Under an electric press's force sensor there is an open gap, and dust and splashes must stay out of it. The seal fills the gap and must not carry force past the sensor.
- Lower face: a steel disc, 210 mm across, with a round step of 164 mm diameter and 6 mm height in its middle.
- Eight M12 threaded holes for the press frame run right through the disc, on a 180 mm circle. They open into the gap and have to be covered.
- Upper face: the sensor's flat rim, also 210 mm across, 8 mm above the disc outside the step.
- Pockets in the upper face reach out to 99 mm radius and have to stay covered on their outer side.
- The faces move by far less than a millimetre under load.
- IP54, 0 to 50 °C, in workshop air with some oil.
- 300 a year, fitted by hand before the disc is bolted on.

A solid rubber ring would seal, but it would also push back and spoil the force reading. Closed-cell sponge rubber is soft enough and does not soak up liquid. It must be nitrile or neoprene, because the common EPDM sponge swells in oil. It comes as sheet, so the ring is die-cut and needs no mould.

The sheet is 12 mm thick and is squeezed to 8 mm, a third of its height, which keeps it pressed on both faces. The 164 mm bore fits round the disc's step, which centres the ring during assembly. The outside is 205 mm, 2.5 mm inside the metal edges, so the sponge has room to bulge. That leaves just over 3 mm of contact outside the pockets at the narrowest place, so the ring must sit snugly on the step. It also covers the disc's threaded holes, which lie between 84 and 96 mm radius.

The model, in CadQuery:

```python
"""Gap seal."""

import cadquery as cq

disc_step_d = 164
gap_seal_d, gap_seal_t = 205, 12  # sponge rubber, squeezed by a third

result = (
    cq.Workplane("XY")
    .circle(gap_seal_d / 2)
    .circle(disc_step_d / 2)
    .extrude(gap_seal_t)
)
```
